Two steel uprights carry the radiator and charge cooler of an open diesel generator set, and each needs a foot that joins it to a low rail of the frame. Measured from the midpoint between two tapped M12 holes, 208 apart along the rail's flat top flange, the upright's channel section (3 mm sheet, open outward) covers 79 ahead to 76 behind and 21 inboard to 20 outboard, while the flange runs 58 inboard and 37 outboard. The filled radiator weighs an estimated 300 kg, shared by both feet, with its middle 650 above the rail and about 80 behind that midpoint; allow for half that weight acting fore and aft when a fork truck sets the machine down, and for engine vibration in a plant room, on 400 feet a year.

The foot has to spread a thin channel's load to two bolts and resist tipping fore and aft. A flat plate does this, laser-cut from 8 mm S235, which welds to the upright and needs no tooling at 400 a year.

It is 244 x 64. The length puts a bolt beyond each end of the channel, 25 from it at the nearer end, so a socket fits over the head. The width leaves at least 11 beside the channel and stays on the flange.

A jolt lifts the front bolt, 180 from the channel's rear edge, with 300 x 9.81 / 4 x 650 / 180 = 2,700 N. At the channel's edge the plate then sees 2,700 x 25 / (64 x 8² / 6) = 99 MPa, well below S235's yield of 235.

The 13.5 holes give the M12 bolts 1.5 of play, to take up errors between two welded uprights. The plate is symmetrical, so one shape serves both sides.

The model, in FreeCAD:

```python
"""Column foot."""

import FreeCAD as App
import Part
from FreeCAD import Vector

NEAR, FAR = -1, 1
SIDES = (NEAR, FAR)
CLEAR = {4: 4.5, 5.5: 6, 6: 6.6, 8: 9, 10: 11, 12: 13.5, 14: 15, 16: 17.5, 20: 22, 24: 25}
RADIATOR_FOOT_X = (-1530, -1322)
RADIATOR_FOOT_T = 8

half = (RADIATOR_FOOT_X[1] - RADIATOR_FOOT_X[0]) / 2

plate = Part.makeBox(2 * (half + 18), 64, RADIATOR_FOOT_T, Vector(-half - 18, -32, 0))
corners = [e for e in plate.Edges if e.BoundBox.ZLength > RADIATOR_FOOT_T / 2]
plate = plate.makeFillet(4, corners)

holes = [Part.makeCylinder(CLEAR[12] / 2, RADIATOR_FOOT_T + 2, Vector(hand * half, 0, -1)) for hand in SIDES]

result = plate.cut(holes)
Part.show(result)
```
